Both front wheels of a 1/24 scale crawler are steered together by this rod, which ends in two 3.5 mm pivot balls, 66 mm apart, with their bores upright. The line between the ball centres is the datum, x from its middle. A drag link is fixed by a fore-and-aft M1.4 screw at x 18, 4.1 mm above the line, and pushes along the rod with up to 41 N, 4.9 mm in front of the line. With the wheels straight, the axle housing stands 1 mm behind the line over the middle 20 mm; in front, a servo horn swings past, so within 7 mm of the middle nothing may reach more than 3.8 mm forward, and within 10 mm nothing more than 2.5 mm forward may rise above 0.7 mm. The rod meets rocks and grit, and 5,000 are made a year.

A straight rod 5 mm wide would reach 2.5 mm behind the line and strike the housing. The bar therefore bows forward by 1.9 mm, which puts its back edge at 0.6 mm. For the horn, the front edge is relieved to 3.5 mm, and a recess 0.5 mm deep lowers the top there to 0.6 mm.

It is milled from 6061-T6, 2.2 mm thick, with the drag link's lug in one piece. The lug is 5 mm high, and its tapped hole sits 3 mm above the bar.

That offset bends the rod: 41 × 4.1 = 168 N·mm, of which about 120 reaches the recess. Even if the recess crossed the whole 4.1 mm width, 120 / 1.97 gives 61 MPa. The push also acts 4.9 mm forward, which adds about 143 / 4.76 = 30 MPa; the sum is far below yield.

The eyes are 5.6 mm across, bored 3.55 mm for 0.05 mm of play on the balls, with a 0.3 mm lead-in on the side where the balls enter.

CAD program (OpenSCAD, mm):

```openscad
// Tie rod.

$fn = 96;
eps = 0.01;

LEAD_IN = 0.3;
M14 = 1.4;
MILL_R = 1.6;  // inside corners
EYE_D = 5.6;
EYE_BORE = 3.55;
LINK_T = 2.2;
LINK_EDGE = 0.2;
TIE_CENTRES = 66;
TIE_W = 5;
TIE_BOW = 1.9;
TIE_KNEE = 11;
RELIEF_X = 7.4;
RELIEF_Y = 3.5;
RELIEF_SLOPE = 30;
RECESS_X = 11;
RECESS_Y = 2;
RECESS_SLOPE = 40;
RECESS_DEPTH = 0.5;
LUG_X = 18;
LUG_Y = 0.6;
LUG_W = 4.5;
LUG_L = 3.2;
LUG_R = 2;
LUG_H = 5;
LUG_HOLE_H = 3;

function dir(a) = [cos(a), sin(a)];

// Outlines are lists of arcs [centre, radius, from, to], counterclockwise.
// The angles are those of the outward normal; inside corners have a negative radius.
function corner(p, r, from, to) =
    [p - r / cos((to - from) / 2) * dir((from + to) / 2), r, from, to];

// The right half of an outline, followed by its left half.
function mirrored(half) = concat(half, [
    for (i = [len(half) - 1 : -1 : 0])
        let (a = half[i])
        [[-a[0][0], a[0][1]], a[1], 180 - a[3], 180 - a[2]]
]);

// The points of an outline, moved inwards by inset.
function trace(arcs, inset = 0) = [
    for (a = arcs)
        let (steps = ceil(abs(a[3] - a[2]) * $fn / 360))
        for (i = [0 : steps])
            a[0] + (a[1] - inset) * dir(a[2] + (a[3] - a[2]) * i / max(steps, 1))
];

function tie_outline() =
    let (
        end = TIE_CENTRES / 2,
        half = TIE_W / 2,
        crest = RELIEF_X + (TIE_BOW + half - RELIEF_Y) / tan(RELIEF_SLOPE),
        slope = atan(TIE_BOW / (end - TIE_KNEE)),
        reach = EYE_D / 2 + MILL_R,
        swing = acos((half * cos(slope) + MILL_R) / reach),
        low = -90 - slope,
        high = 90 - slope,
        facet = 360 / $fn  // the eye shares its end points with the fillets
    )
    mirrored([
        corner([TIE_KNEE, TIE_BOW - half], -10, -90, low),
        [[end, 0] + reach * dir(low - swing), -MILL_R, low, low - swing],
        [[end, 0], EYE_D / 2, low - swing + facet, high + swing - facet],
        [[end, 0] + reach * dir(high + swing), -MILL_R, high + swing, high],
        corner([TIE_KNEE, TIE_BOW + half], 10, high, 90),
        corner([crest, TIE_BOW + half], MILL_R, 90, 90 + RELIEF_SLOPE),
        corner([RELIEF_X, RELIEF_Y], -MILL_R, 90 + RELIEF_SLOPE, 90)
    ]);

// Room for the swinging horn, open at the front edge.
function recess_outline() =
    let (beyond = TIE_BOW + TIE_W)
    mirrored([
        corner([RECESS_X, RECESS_Y], MILL_R, -90, RECESS_SLOPE - 90),
        corner([RECESS_X + (beyond - RECESS_Y) / tan(RECESS_SLOPE), beyond], 0, 0, 0)
    ]);

// The flat bar with its eyes, chamfered along the lower edge.
module bar() {
    outer = trace(tie_outline());
    inner = trace(tie_outline(), LINK_EDGE);
    n = len(outer);
    polyhedron(
        points = concat(
            [for (p = inner) [p[0], p[1], -LINK_T / 2]],
            [for (p = outer) [p[0], p[1], -LINK_T / 2 + LINK_EDGE]],
            [for (p = outer) [p[0], p[1], LINK_T / 2]]
        ),
        faces = concat(
            [[for (i = [0 : n - 1]) i]],
            [[for (i = [n - 1 : -1 : 0]) 2 * n + i]],
            [for (k = [0, n], i = [0 : n - 1])
                [k + i, k + n + i, k + n + (i + 1) % n]],
            [for (k = [0, n], i = [0 : n - 1])
                [k + i, k + n + (i + 1) % n, k + (i + 1) % n]]
        )
    );
}

module lug() {
    translate([LUG_X, LUG_Y, LINK_T / 2])
        rotate([90, 0, 0])
            linear_extrude(height = LUG_L, center = true)
                difference() {
                    hull() {
                        translate([-LUG_W / 2, -eps])
                            square([LUG_W, 1]);
                        for (side = [-1, 1])
                            translate([side * (LUG_W / 2 - LUG_R), LUG_H - LUG_R])
                                circle(r = LUG_R);
                    }
                    translate([0, LUG_HOLE_H])
                        circle(d = M14);
                }
}

module eye_bore() {
    cylinder(d = EYE_BORE, h = LINK_T + 2, center = true);
    translate([0, 0, -LINK_T / 2 - eps])
        cylinder(r1 = EYE_BORE / 2 + LEAD_IN + eps, r2 = EYE_BORE / 2, h = LEAD_IN + eps);
}

difference() {
    union() {
        bar();
        lug();
    }
    translate([0, 0, LINK_T / 2 - RECESS_DEPTH])
        linear_extrude(height = RECESS_DEPTH + eps)
            polygon(trace(recess_outline()));
    for (side = [-1, 1])  // the balls are led in from below
        translate([side * TIE_CENTRES / 2, 0, 0])
            eye_bore();
}
```
